- The head of a toy puppy nods on this piece by hand, through three settings 10° apart, and so works a switch.
- Datum: the nod axis.
- Below it: a hollow stalk, 7.6 long and 11 wide at its top, widening 1.8° a side. The top is 3 below the axis and centred 2.7 behind it. A 2 mm screw comes up 2.3 left of the middle.
- Leads and plugs need a passage of 5.3 × 4.1 through it, 2.25 right of the middle.
- Head's bearings: half bores for a 5 mm journal, two on each side: one 9 to 10.7 out, open to the rear, and one 14.4 to 15.7 out, open to the front.
- Ridges: two on the inner face of each outer bearing's wall, 15 behind the axis, with 35° flanks and a V between them for the middle setting.
- Switch: a lever 2 wide, 3 left of the middle, 9.7 to 12.7 behind the axis, moving 2 per setting, with its own click. At the middle setting the ridges' V is level with the axis, and the switch lies 4° below level behind it.
- A child pushes the head with 50 N, or pulls it forward by the nose with 90 N.
- 200,000 a year.

Springing, sliding and bearing all meet here, and acetal does all three, so one moulding replaces an assembly. A cap fits 6 mm down over the stalk and is screwed from inside it.

Trunnions of 5 mm reach 16 mm out on each side, through both pairs of bearings. The 90 N pull comes through the outer pair and bends each trunnion with 45 N × 8.3 mm, about 30 MPa. Collars 7 mm across centre the head. Where the duct cuts into the trunnions' root, a raised rim makes up the section.

Two fingers, 1.5 mm thick and 15 mm long, carry round noses that sit in the middle V with 0.25 mm of preload. Riding over a ridge bends them by about 0.9 mm, a strain near 1%, which acetal bears many times.

The fork grips the switch at 11.5 mm, where 10° gives 2 mm. Its gap is 2.8 mm, so the last 0.4 mm is left to the switch's own click.

The part in CadQuery (millimetres):

```python
"""Neck pivot. Caps the stalk; carries the trunnions, the fork that works the switch, and the detent's fingers. Origin on the nod axis"""

import math
import cadquery as cq

DRAFT = 0.7
PILOT_D = 1.6
BOSS_D = 4.2
RUN = 0.2
LEAD_IN = 0.3
HEAD_X, HEAD_Z, HEAD_TILT, NOD = 25.7, 89.8, 6, 20
TRUNNION_D = 5
CHEEK_Y = 9
SADDLE_Y = 14.4
SADDLE_T = 1.3
SWITCH_Y = 3
FORK_R, FORK_W, FORK_NOSE_R, FORK_HALF_GAP, FORK_FLARE, FORK_ROOT = 11.5, 3, 0.75, 2.15, 4.5, 9.2  # the fork leaves the last 0.4 to the switch's own click
DETENT_R, DETENT_T, DETENT_ROOT_R, DETENT_TIP_R, DETENT_NOSE_R = 15, 1.5, 3, 1.35, 1.2  # two fingers click the head into its three settings, with 0.14 N m
RIDGE_FLANK, DETENT_PRELOAD = 35, 0.25  # each nose is drawn so far into the notch that it presses on
STALK_X = 23
STALK_L = 7.6
STALK_W = 11
STALK_TOP = 86.8
STALK_DRAFT = 1.8
STALK_SCREW_Y, DUCT_Y, DUCT_L, DUCT_W = 2.3, -2.25, 5.3, 4.1  # the duct passes the motor's JST ZH plug, and then the cells' PicoBlade plug beside two leads
FAR = 60  # past any piece
AFT = (-1, 0, 0)
SIDES = (-1, 1)  # right, left


def cos(degrees):
    return math.cos(math.radians(degrees))


def tan(degrees):
    return math.tan(math.radians(degrees))


def rod(a, b, d):
    way = cq.Vector(b) - cq.Vector(a)
    return cq.Solid.makeCylinder(d / 2, way.Length, cq.Vector(a), way)


def post(tip, root, d, draft=DRAFT):
    """A drafted boss or core, d across at its tip."""
    way = cq.Vector(root) - cq.Vector(tip)
    return cq.Solid.makeCone(d / 2, d / 2 + way.Length * tan(draft), way.Length, cq.Vector(tip), way)


def bore(mouth, depth, d, draft=0):
    """An upward hole with a lead-in at its mouth."""
    outline = [(0, -0.1), (d / 2 + LEAD_IN + 0.1, -0.1), (d / 2, LEAD_IN), (d / 2 - depth * tan(draft), depth), (0, depth)]
    return cq.Workplane("XZ", origin=mouth).polyline(outline).close().revolve(360, (0, 0, 0), (0, 1, 0))


def pilot(mouth, depth):
    """For a tapping screw."""
    return bore(mouth, depth, PILOT_D, 0.55)


def rib(xs, ys, zs, draft=DRAFT):
    """A drafted block. Along z it runs from its tip, where the other sizes hold, to its root."""
    tip, root = zs
    length, width = xs[1] - xs[0], ys[1] - ys[0]
    grow = 2 * abs(root - tip) * tan(draft)
    return (
        cq.Workplane("XY", origin=(sum(xs) / 2, sum(ys) / 2, tip))
        .rect(length, width)
        .workplane(offset=root - tip)
        .rect(length + grow, width + grow)
        .loft(ruled=True)
    )


def tapered_arm(plane, length, root_r, tip_r, thickness):
    """Round at both ends; it runs from the plane's origin along its x."""
    s = (root_r - tip_r) / length
    c = math.sqrt(1 - s * s)
    return (
        cq.Workplane(plane)
        .moveTo(root_r * s, root_r * c)
        .threePointArc((-root_r, 0), (root_r * s, -root_r * c))
        .lineTo(length + tip_r * s, -tip_r * c)
        .threePointArc((length + tip_r, 0), (length + tip_r * s, tip_r * c))
        .close()
        .extrude(thickness)
    )


DETENT_Y = SADDLE_Y - DETENT_R * tan(DRAFT) - DETENT_NOSE_R / cos(RIDGE_FLANK) + DETENT_PRELOAD  # the finger's outer face


def duct(x, low, high):
    """For the leads and their plugs, through the top of the stalk and the pivot"""
    way = rib((x - DUCT_L / 2, x + DUCT_L / 2), (DUCT_Y - DUCT_W / 2, DUCT_Y + DUCT_W / 2), (low, high))
    return way.edges().filter(lambda e: e.BoundingBox().zlen > 1).fillet(0.6)


x, top, r = STALK_X - HEAD_X, STALK_TOP - HEAD_Z, TRUNNION_D / 2

pivot = rib((x - STALK_L / 2 - 1.3, x + STALK_L / 2 + 1.3), (-STALK_W / 2 - 1.3, STALK_W / 2 + 1.3), (top - 6, 0))
pivot = pivot.union(post((x, STALK_SCREW_Y, r), (x, STALK_SCREW_Y, 0), BOSS_D))
pivot = pivot.union(rib((x - DUCT_L / 2 - 1.6, r), (-STALK_W / 2 - 1.3, DUCT_Y + DUCT_W / 2 + 1.5), (r + 0.1, 0)))  # a rim makes good what the duct takes from the trunnions

trunnions = (
    cq.Workplane("XZ")
    .circle(r)
    .extrude(SADDLE_Y + SADDLE_T + 0.3, both=True)
    .faces("<Y or >Y")
    .edges()
    .chamfer(LEAD_IN)
)
pivot = pivot.union(trunnions)

for side in SIDES:
    pivot = pivot.union(rod((0, side * (CHEEK_Y - 1.1), 0), (0, side * (CHEEK_Y - RUN / 2), 0), TRUNNION_D + 2))
    plane = cq.Plane(origin=(0, side * DETENT_Y, 0), xDir=AFT, normal=(0, -side, 0))
    pivot = pivot.union(tapered_arm(plane, DETENT_R, DETENT_ROOT_R, DETENT_TIP_R, DETENT_T))
    pivot = pivot.union(cq.Workplane("XY", origin=(-DETENT_R, side * DETENT_Y, 0)).sphere(DETENT_NOSE_R))

outer, inner = FORK_HALF_GAP + FORK_NOSE_R, FORK_HALF_GAP - FORK_NOSE_R
root = inner - (FORK_R - FORK_ROOT) * tan(FORK_FLARE)
fork = (
    cq.Workplane("XZ", origin=(0, SWITCH_Y, 0))
    .moveTo(-6.6, -outer)
    .lineTo(-FORK_R, -outer)
    .threePointArc((-FORK_R - FORK_NOSE_R, -FORK_HALF_GAP), (-FORK_R, -inner))
    .lineTo(-FORK_ROOT, -root)
    .lineTo(-FORK_ROOT, root)
    .lineTo(-FORK_R, inner)
    .threePointArc((-FORK_R - FORK_NOSE_R, FORK_HALF_GAP), (-FORK_R, outer))
    .lineTo(-6.6, outer)
    .close()
    .extrude(FORK_W / 2, both=True)
    .rotate((0, 0, 0), (0, 1, 0), HEAD_TILT - NOD / 2)
)
pivot = pivot.union(fork)

pivot = pivot.cut(rib((x - STALK_L / 2 - 0.05, x + STALK_L / 2 + 0.05), (-STALK_W / 2 - 0.05, STALK_W / 2 + 0.05), (top, -FAR / 4), STALK_DRAFT))
pivot = pivot.cut(pilot((x, STALK_SCREW_Y, top), r + 0.2 - top))
pivot = pivot.cut(duct(x, top - 0.1, 2 * r))

result = pivot
```
